This part carries a grinding spindle on air, radially and against upward thrust, at up to 6,000 rpm. Datum: the plane of its thrust face, z up; the wheel's face is at z −131.

- Shaft: hardened steel journal 89.968 mm in diameter, from z 0 to 214; below it a thrust disc, 154 mm in diameter.
- Housing: steel, 200 mm outside, bore 140 mm, widening to 170 mm below z 14.
- Spacer: a steel ring, 156 mm inside and 166 mm outside, is clamped up against the thrust face, round the disc.
- Air at 0.5 MPa arrives through the housing's wall at z 30, 66, 156 and 192. Spent air leaves through the wall at z 111 and −10, and above the bush into the room of the motor, whose rotor sits on the shaft.
- Jets: bought inserts 5 × 5 mm with a 0.2 mm orifice. At most 40 of them here, for the air supply's sake.
- Load: 300 N up at the wheel's rim, 100 mm off the axis, and 175 N sideways there.
- If the air fails, the shaft must survive a touch.
- 40 a year.

A touch at speed must spoil this part and not the shaft, so I choose bronze CuSn12 against the hardened steel. It is turned from cast tube; lands, seat and thrust face are then ground in one holding, because they must be true to each other within a film of 16 µm.

The bush is shrunk in with 0.06 mm. Its bore is ground to 90.04 mm and closes by about 0.034, to 90.01, but by less beside the head, where no housing presses on it. That is too uneven for a film of 16 µm. So once the bush is in, its lands and thrust face are lapped true to each other, and the shaft's journal, nominally 89.968 mm, is ground to 0.032 mm under the lands as measured. Two lands, each 72 mm long, stand far apart to resist the tipping load; each has two rows of six jets. Between and beyond them the bore is relieved to 96 mm.

The head, 166 × 14 mm, carries the thrust face with twelve jets on a 124 mm circle. The ring between 96 and 154 mm has 11,400 mm², so 300 N asks for only 0.03 MPa on average.

Grooves 9 mm wide meet the housing's air holes and feed the rows; the lowest also feeds the thrust jets. A middle groove and vents through the head let spent air out.

The part in CadQuery (millimetres):

```python
"""Air bearing. A bronze bush with two journal lands, and the upper thrust face under its head. A groove feeds each row of jets, and
the lowest one those of the face. Spent air leaves by the middle groove, by vents through the head, and into the motor's room.
At 0.5 MPa the bearing holds the rotor with 37 N a micron, against a magnetic pull of 7 at most."""

import cadquery as cq


def span(size, middle=0):
    return middle - size / 2, middle + size / 2


AIR_JOURNAL = 90
BUSH_D = 140
BUSH_L = 214
BUSH_GRIP, BUSH_HEAD, JOURNAL_LAND, SUPPLY_GROOVE, EXHAUST_GROOVE = 0.06, (166, 14), 72, 9, 12
BUSH_BORE = AIR_JOURNAL + 0.04  # as ground; it closes to nearly AIR_JOURNAL when the bush is shrunk in, and is then lapped
LANDS_AT, JET_ROWS_APART = (48, 174), 36  # the middles of the two journal lands, above the thrust face; each has two rows of jets
JET_ROWS = [z for middle in LANDS_AT for z in span(JET_ROWS_APART, middle)]
JET = (5, 5)
JET_SEAT = 8
JET_ANGLES, THRUST_ANGLES, THRUST_JETS_D = range(0, 360, 60), range(0, 360, 30), 124
JET_FEED, VENT_D, VENT_ROW, VENT_ANGLES = 4.5, 4, 8, range(45, 360, 90)


def turned(profile):
    """A profile of (diameter, z), revolved about z."""
    points = [(d / 2, z) for d, z in profile]
    return cq.Workplane("XZ").polyline(points).close().revolve(360, (0, 0, 0), (0, 1, 0))


def ring(outer, inner, a, b):
    return cq.Workplane("XY", origin=(0, 0, a)).circle(outer / 2).circle(inner / 2).extrude(b - a)


def radial_holes(body, d, angles, zs, r0, r1):
    drill = cq.Workplane("YZ", origin=(r0, 0, 0)).pushPoints([(0, z) for z in zs]).circle(d / 2).extrude(r1 - r0)
    for angle in angles:
        body = body.cut(drill.rotate((0, 0, 0), (0, 0, 1), angle))
    return body


def thrust_holes(d, depth):
    return cq.Workplane("XY").polarArray(THRUST_JETS_D / 2, 0, 360, len(THRUST_ANGLES)).circle(d / 2).extrude(depth)


d, waist, (head, head_h) = BUSH_D + BUSH_GRIP, BUSH_D - 6, BUSH_HEAD
middle, relieved, seats = sum(LANDS_AT) / 2, AIR_JOURNAL + 6, AIR_JOURNAL / 2 + JET_SEAT
(a, b), (c, e) = [span(JOURNAL_LAND, z) for z in LANDS_AT]
lead, relief, relief_w = 0.5, 0.3, 3

outside = [
    (head - 2 * lead, 0),
    (head, lead),
    (head, head_h - lead),
    (head - 2 * lead, head_h),
    # A groove beside the shoulder, in which the grinding wheel runs out.
    (d - 2 * relief, head_h),
    (d - 2 * relief, head_h + relief_w),
    (d, head_h + relief_w),
    (d, BUSH_L - lead),
    (d - 2 * lead, BUSH_L),
]
bore = [
    (relieved + 2 * lead, BUSH_L),
    (relieved, BUSH_L - lead),
    (relieved, e),
    (BUSH_BORE, e),
    (BUSH_BORE, c),
    (relieved, c),
    (relieved, b),
    (BUSH_BORE, b),
    (BUSH_BORE, a),
    (relieved, a),
    (relieved, lead),
    (relieved + 2 * lead, 0),
]
part = turned(outside + bore)

for z, width in ((middle, EXHAUST_GROOVE), *[(row, SUPPLY_GROOVE) for row in JET_ROWS]):
    part = part.cut(ring(d + 1, waist, *span(width, z)))

part = radial_holes(part, JET[0] + 0.5, THRUST_ANGLES, JET_ROWS[:1], seats, d / 2)
part = radial_holes(part, JET[0] + 0.5, JET_ANGLES, JET_ROWS[1:], seats, d / 2)
part = radial_holes(part, JET[0], JET_ANGLES, JET_ROWS, AIR_JOURNAL / 2 - 1, seats)
part = radial_holes(part, VENT_D, VENT_ANGLES, (VENT_ROW, middle), AIR_JOURNAL / 2, head / 2 + 1)

part = part.cut(thrust_holes(JET_FEED, JET_ROWS[0]))
part = part.cut(thrust_holes(JET[0], JET_SEAT))

result = part
```
